The wrist body joins a robot's roll axis J4 to its bend axis J5 and houses the bevel gears between them. The datum is the point where the axes cross at 90°.
- J4 reducer: face 225 mm behind the datum, 142 mm across, 100 mm spigot, nine M10 on a 60 mm radius.
- J5 reducer: face 62 mm to the left, 136 mm across, 92 mm spigot, nine M10 on a 57 mm radius.
- Right side: a bearing of 78 mm outside, 44 to 54 mm out, with a seal beside it. Both sit on a 60 mm cartridge of the head, which reaches in to 31 mm from the datum.
- Bevel pinion on J4: 64 mm across, fitted from behind, in two 75 mm bearings at 80 to 96 and 134 to 150 mm. Its wheel on J5 is 87 mm across, fitted from the left. A sleeve holds the pinion's bearings from behind: its flange, 99 mm across, sits 186 mm behind the datum, with four M5 on a 44 mm radius.
- The head's cheeks swing ±125° round it, 132 mm apart, out to 173 mm. Between them swings the housing of the head's second cross shaft, 102.5 mm from J5 and 64 mm across at its middle.
- Overload at the drives' peak torque: 2.6 kN m of bending 132 mm behind the datum.
- Full of grease, sealed to IP67. 3,000 a year.

The part is a T of two hollow cylinders, which one core forms in a sand casting. Ductile iron gives the strength in a slim neck and holds the M10 threads.

Width is the tight dimension. The hub is 124 mm wide, which leaves 4 mm to each cheek. At 125° the cross shaft's housing passes the neck with 102.5 × sin 55° - 32 - 48 = 4 mm to spare, so the neck can't be thicker. The neck is 96 mm across where the pinion's bearings need a 75 mm bore, so 10.5 mm of wall remains. The overload there gives 2.6 kN m / 54.5 cm³ = 48 MPa. Beyond the cheeks' reach the neck widens to 148 mm for the J4 reducer.

Both gears go in through their own reducer openings: the 87 mm wheel through the 92 mm pilot, the pinion from behind. The bore for its bearings is cut half a millimetre deep for a shim, which sets the pinion's cone. Three faces and their bores are machined. Ports let grease in and out, and reamed holes take a mastering gauge.

CAD program (CadQuery, mm):

```python
"""Wrist body."""

import math
import cadquery as cq


def polar(r, angle):
    return r * math.cos(math.radians(angle)), r * math.sin(math.radians(angle))


def ring(r, count, first=0):
    return [polar(r, first + k * 360 / count) for k in range(count)]


def groups(r, count, step, first):
    """Three groups of screws, one on each post of a reducer's carrier."""
    return [polar(r, first + 120 * g + (k - (count - 1) / 2) * step) for g in range(3) for k in range(count)]


LEAD_IN = 0.8
SHIM = 0.5
NECK_R = 48
HUB_R = 56
HUB_HALF = 62
NECK_BEARING = 80
NECK_FLOOR = 186
NECK_END = -225
RV4_SPIGOT, RV5_SPIGOT = 100, 92

NECK = cq.Plane((0, 0, 0), (0, 1, 0), (-1, 0, 0))  # x along the neck
HUB = cq.Plane((0, 0, 0), (1, 0, 0), (0, 0, 1))  # x along the hub
J4_CARRIER = cq.Plane((0, NECK_END, 0), (1, 0, 0), (0, -1, 0))
J5 = cq.Plane((-HUB_HALF, 0, 0), (0, 1, 0), (-1, 0, 0))


def rounded(plane, points):
    """The closed outline through points (x, y) or (x, y, corner radius); the first one is sharp."""
    outline = cq.Workplane(plane).moveTo(*points[0])
    for before, here, after in zip(points, points[1:], (*points[2:], points[0])):
        if len(here) == 2:
            outline = outline.lineTo(*here)
            continue
        p, r = cq.Vector(*here[:2]), here[2]
        u = (cq.Vector(*before[:2]) - p).normalized()
        v = (cq.Vector(*after[:2]) - p).normalized()
        half = u.getAngle(v) / 2
        leg = r / math.tan(half)
        start, end = p + u * leg, p + v * leg
        middle = p + (u + v).normalized() * (r * (1 / math.sin(half) - 1))
        outline = outline.lineTo(start.x, start.y).threePointArc((middle.x, middle.y), (end.x, end.y))
    return outline.close()


def drills(plane, points, d, depth, wide, wide_depth):
    """Holes drilled down from a plane, then tapped or reamed to a wider diameter."""
    r = d / 2
    drill = (
        cq.Workplane("XZ")
        .polyline([(0, -depth - 0.6 * r), (r, -depth), (r, -wide_depth), (wide / 2, -wide_depth), (wide / 2, 0.5), (0, 0.5)])
        .close()
        .revolve(360, (0, 0), (0, 1))
        .val()
    )
    return cq.Workplane(plane).pushPoints(points).eachpoint(lambda loc: drill.moved(loc), True)


# wrist body skin
neck = rounded(NECK, [
    (NECK_END, 0), (NECK_END, 74), (-199, 74, 4), (-196, 63, 3), (-172, 63, 4), (-168, 54, 3),
    (-142, 52, 10), (-132, NECK_R, 10), (-10, NECK_R), (-10, 0),
]).revolve(360, (0, 0), (1, 0))
hub = rounded(HUB, [
    (-HUB_HALF, 0), (-HUB_HALF, 70), (-39, 70, 4), (-34, HUB_R, 4), (20, HUB_R, 30), (38, 51, 30),
    (HUB_HALF, 51), (HUB_HALF, 0),
]).revolve(360, (0, 0), (1, 0))

# J4 pilot, pinion bearing seat and the room behind them
neck_bore = (
    cq.Workplane(NECK)
    .polyline([
        (NECK_END, 0), (NECK_END, RV4_SPIGOT / 2 + LEAD_IN), (NECK_END + LEAD_IN, RV4_SPIGOT / 2), (-NECK_FLOOR, RV4_SPIGOT / 2),
        (-NECK_FLOOR, 37.5 + LEAD_IN), (-NECK_FLOOR + LEAD_IN, 37.5), (SHIM - NECK_BEARING, 37.5),
        (SHIM - NECK_BEARING, 34.5), (0, 34.5), (0, 0),
    ])
    .close()
    .revolve(360, (0, 0), (1, 0))
)

# J5 pilot, the room in the hub and the trunnion bearing seat
hub_bore = (
    cq.Workplane(HUB)
    .polyline([
        (-HUB_HALF, 0), (-HUB_HALF, RV5_SPIGOT / 2 + LEAD_IN), (-HUB_HALF + LEAD_IN, RV5_SPIGOT / 2), (-HUB_HALF + 46, RV5_SPIGOT / 2),
        (-HUB_HALF + 46, 43), (22, 43), (39, 33), (HUB_HALF - 18, 33),
        (HUB_HALF - 18, 39), (HUB_HALF - LEAD_IN, 39), (HUB_HALF, 39 + LEAD_IN), (HUB_HALF, 0),
    ])
    .close()
    .revolve(360, (0, 0), (1, 0))
)

piece = neck.union(hub).cut(neck_bore).cut(hub_bore)

# carrier screws and dowels
piece = piece.cut(drills(J4_CARRIER, groups(60, 3, 20, 30), 8.5, 18, 10, 15))
piece = piece.cut(drills(J5, groups(57, 3, 18, 60), 8.5, 21, 10, 18))
piece = piece.cut(drills(J4_CARRIER, [polar(60, 210)], 5.8, 10, 6, 9.5))
piece = piece.cut(drills(J5, [polar(57, 240)], 5.8, 10, 6, 9.5))

# sleeve screws
sleeve_face = cq.Plane((0, -NECK_FLOOR, 0), (1, 0, 0), (0, -1, 0))
piece = piece.cut(drills(sleeve_face, ring(44, 4, 45), 4.2, 13.2, 5, 11.6))

# grease holes
x, z = polar(1, 330)
hub_port = cq.Plane((0, 0, HUB_R + 2), (1, 0, 0), (0, 0, 1))
neck_port = cq.Plane((76 * x, NECK_END + 14, 76 * z), (0, 1, 0), (x, 0, z))
piece = piece.cut(drills(hub_port, [(0, 0)], 8.5, 26, 10, 22))
piece = piece.cut(drills(neck_port, [(0, 0)], 8.5, 30, 10, 22))

# mastering holes
neck_mark = cq.Plane((0, NECK_END + 14, 75.5), (1, 0, 0), (0, 0, 1))
hub_mark = cq.Plane((-50, 0, 71.5), (1, 0, 0), (0, 0, 1))
piece = piece.cut(drills(neck_mark, [(0, 0)], 5.8, 10, 6, 9.5))
piece = piece.cut(drills(hub_mark, [(0, 0)], 5.8, 10, 6, 9.5))

result = piece
```
